We need the rear wall of a 10 kV line cubicle that stands indoors, close to a partition. Measure from the middle of the cubicle's foot, x to the right as seen from the front.

- The 2 mm side walls are 746 mm apart inside. Their rear flanges reach in to x = ±335, with a 3 mm inside bend radius.
- The underside of the top sheet is at 2348.
- An 8 mm insulating deck has its underside at 1402. Its two tenons, 80 wide at x = ±200, pass through this wall and are located by it.
- Two shaft bearings, 45 in diameter, sit on the inner face at (-70, 1600) and (180, 1350). A mandrel from the front sets their place.
- An earth boss, 30 in diameter, sits at (290, 450).
- A 15 mm earthing braid runs down at x = 290 and must be tied at 1000 and 720.

Quantity: 80 a year.

The wall closes the rear, locates the deck and gives the bearings, earth boss and braid something to sit on. A flat sheet does this. I laser-cut it from 2 mm S235, weld it in and powder-coat it with the cubicle.

At 738 mm wide it laps each side flange by 34 mm and stays 1 mm clear of the flange's bend. The flanges stiffen its long edges, so it needs no folds of its own. It is 2348 mm high and ends under the top sheet.

Two slots of 80.4 x 8.4 mm take the deck's tenons with 0.4 mm play. At each tie point of the braid there are two upright slots, 8 mm wide and 24 mm long. The 20 mm of steel left between them is what the tie loops round.

The bearings and the boss are joined to uncut sheet. The mandrel already sets the bearings, so locating holes would add nothing.

The part in CadQuery (millimetres):

```python
"""MV back. Slotted for the deck's tenons and for the ties of the earthing braid."""

import cadquery as cq

CASE_T = 2
MV_W = 750
MV_H = 2350
DECK_T = 8
DECK_Z = 1402
DECK_TENONS = [-200, 200]
TENON_W = 80
DECK_PLAY = 0.4
EARTH_BOSS_X = 290
BRAID_HOLDS = (1000, 720)
TIE_BRIDGE = 20


def pair(apart, middle=0):
    return [middle - apart / 2, middle + apart / 2]


result = (
    cq.Workplane("XZ")
    .rect(MV_W - 12, MV_H - CASE_T, centered=(True, False))
    .extrude(CASE_T)
    .pushPoints([(x, DECK_Z + (DECK_T + DECK_PLAY) / 2) for x in DECK_TENONS])
    .rect(TENON_W + DECK_PLAY, DECK_T + DECK_PLAY)
    .cutThruAll()
    .pushPoints([(x, level) for level in BRAID_HOLDS for x in pair(TIE_BRIDGE + 8, EARTH_BOSS_X)])
    .slot2D(16 + 8, 8, 90)
    .cutThruAll()
)
```
